A 240 kg vacuum pump rolls on four castors. On each side, one rail under its sheet-steel deck joins two castors and takes the load of two rubber mounts that stand on the deck.

Positions run forward from the rear castor's axis, and sideways from the line through both castors.

- Castors: at 0 and 460 mm. Each has a 64 x 64 mm steel seat under the rail. Four M6 screws on a 48 mm square stand 1 mm out of the seat's upper face.
- Height from castor seat to deck: 30 mm.
- Mounts: at 129 and 443 mm, 17 mm outboard. Their M8 studs reach 14 mm below the deck.
- Load: 1,180 N down at each mount, which is a quarter of the weight at 2 g on the truck.
- Room: from -58 to 517 mm; 59 mm inboard, 41 mm outboard.
- The same part has to fit left and right.
- 2,000 a year.

The rail is a beam between two castors, with only 30 mm of height. I saw it from 70 x 30 x 3 mm box section in S235, 560 mm long, and weld it under the deck. Sawing and drilling shape it, and it is coated with the welded base.

**Strength.** The rear castor carries 893 N of the two mount loads. At the first mount, 893 N x 129 mm over about 3,860 mm³, with the holes taken off, gives 30 MPa.

**Width.** 70 mm covers a castor seat, with 3 mm over on both sides.

**Holes below.** Eight 8 mm holes in the lower wall clear the tips of the castor screws. Without them the tips would meet the wall before the screws were tight.

**Holes above.** The mounts' studs enter through 11 mm holes in the upper wall and end inside the box. The mounts sit 17 mm off the rail's middle, so I drill these holes on both sides. One rail then serves left and right.

The model, in CadQuery:

```python
"""Castor rail.

The origin is at the middle of the rail's rear end, on its underside, 50 mm behind the rear castor's axis; y runs forward and z up.
The constants count x from the machine's centre line and y from its rear face.
"""

import cadquery as cq

RAIL_X, RAIL_Y, RAIL_W, RAIL_H, RAIL_WALL = 145, (90, 650), 70, 30, 3
CASTOR_Y = (140, 600)
CASTOR_HOLES = 48
SCREW_TIP_HOLE = 8
MOUNT_X = 162
MOUNT_Y = (269, 583)
CLEAR = {3: 3.4, 4: 4.5, 5: 5.5, 6: 6.6, 8: 9, 10: 11, 12: 13.5, 16: 18}
SIDES = (-1, 1)


def grid(spacing, centre=(0, 0)):
    """The four corners of a hole pattern."""
    return [(centre[0] + i * spacing[0] / 2, centre[1] + j * spacing[1] / 2) for i in SIDES for j in SIDES]


length = RAIL_Y[1] - RAIL_Y[0]

bore = (
    cq.Workplane("XY", origin=(0, RAIL_Y[0], RAIL_WALL))
    .box(RAIL_W - 2 * RAIL_WALL, length, RAIL_H - 2 * RAIL_WALL, centered=(True, False, False))
    .edges("|Y")
    .fillet(RAIL_WALL)
)

castor_holes = (
    cq.Workplane("XY")
    .pushPoints([hole for y in CASTOR_Y for hole in grid((CASTOR_HOLES, CASTOR_HOLES), (0, y))])
    .circle(SCREW_TIP_HOLE / 2)
    .extrude(RAIL_WALL)
)

# room for the mounts' studs, on both sides so that one rail serves left and right
stud_holes = (
    cq.Workplane("XY", origin=(0, 0, RAIL_H - RAIL_WALL))
    .pushPoints([(side * (MOUNT_X - RAIL_X), y) for side in SIDES for y in MOUNT_Y])
    .circle(CLEAR[10] / 2)
    .extrude(RAIL_WALL)
)

rail = (
    cq.Workplane("XY", origin=(0, RAIL_Y[0], 0))
    .box(RAIL_W, length, RAIL_H, centered=(True, False, False))
    .edges("|Y")
    .fillet(2 * RAIL_WALL)
    .cut(bore)
    .cut(castor_holes)
    .cut(stud_holes)
)

result = rail.translate((0, -RAIL_Y[0], 0))
```
